Staff watch a robot cell through its doors, and the panes must stop goods that a robot loses. Design one door's pane.

Sideways positions are from the door's upright steel pole, heights from mid-door.

- Three lugs on the pole hold the pane with M6 screws, at 52 mm, heights 0 and ±818 mm.
- An aluminium handle takes three M8 screws at 765 mm, heights 0 and ±631 mm.
- Lock plates at both free corners, centred at 760 mm and ±898 mm, each take two M6 screws 40 mm apart sideways.
- The next door leaves room out to 823 mm. The opening is 1,845 mm high.
- A 0.5 kg item may strike at 5 m/s. Each lock holds with 500 N.
- The hall's temperature may shift by 20 K.
- 240 a year.

The strike is 0.5 × 0.5 × 5² = 6.25 J. Glass could shatter and acrylic could crack at its holes, so I choose 8 mm polycarbonate, which is tough and clear.

The pane is 792 × 1,830 mm and runs from 28 to 820 mm from the pole. That leaves 3 mm at the next door's side and 15 mm of the opening's height. Its corners are rounded to 10 mm.

Polycarbonate grows more than the steel pole. Over 818 mm and 20 K the difference is about 818 × 0.00005 × 20 = 0.8 mm. The M6 holes are therefore 8 mm wide and let the pane move 1 mm each way. Against the aluminium handle the pane grows about 631 × 0.000045 × 20 = 0.6 mm. The usual 9 mm hole for an M8 screw gives only 0.5 mm each way, so the three handle holes are 10 mm and give 1 mm.

The pane also grows sideways, by about 770 × 0.00005 × 20 = 0.8 mm from the lugs to its free edge. The 1 mm of play in the lug holes can add to that. A pane 794 mm wide would have only 1 mm at the next door and could rub. At 792 mm, 3 − 0.8 − 1 = 1.2 mm stays free.

The lock holes lie 17 mm from the top and bottom edges, which leaves 13 mm of material. Everything is a through cut in flat sheet, so a router makes the outline and all ten holes in one clamping.

CAD program (build123d, mm):

```python
"""Door pane. The origin is the pane's middle, not the pole; x points away from the pole, and y up."""

from build123d import *

PANE_W, PANE_H, PANE_T, PANE_GAP = 792, 1830, 8, 28
LUG_SCREW = 52
LUG_ROWS = (-818, 0, 818)
PANE_HOLE = 8
HANDLE_X = 765
HANDLE_ROWS = (-631, 0, 631)
HANDLE_HOLE = 10  # M8; the wide holes let the pane grow along the aluminium handle
CATCH_X = 760
STRIKE_SCREWS = ((-20, 0), (20, 0))
STRIKES = [(CATCH_X, end * (PANE_H / 2 - 17)) for end in (-1, 1)]
STRIKE_HOLES = [(x + dx, y + dy) for x, y in STRIKES for dx, dy in STRIKE_SCREWS]


def plate(width, height, t, corner, holes=()):
    """A flat piece on z = 0. holes: (points, diameter)."""
    with BuildPart() as piece:
        with BuildSketch():
            RectangleRounded(width, height, corner) if corner else Rectangle(width, height)
            for points, d in holes:
                with Locations(*points):
                    Circle(d / 2, mode=Mode.SUBTRACT)
        extrude(amount=t)
    return piece.part


middle = PANE_GAP + PANE_W / 2

result = plate(PANE_W, PANE_H, PANE_T, 10, [([(LUG_SCREW - middle, y) for y in LUG_ROWS], PANE_HOLE), ([(HANDLE_X - middle, y) for y in HANDLE_ROWS], HANDLE_HOLE),
                                          ([(x - middle, y) for x, y in STRIKE_HOLES], PANE_HOLE)])
```
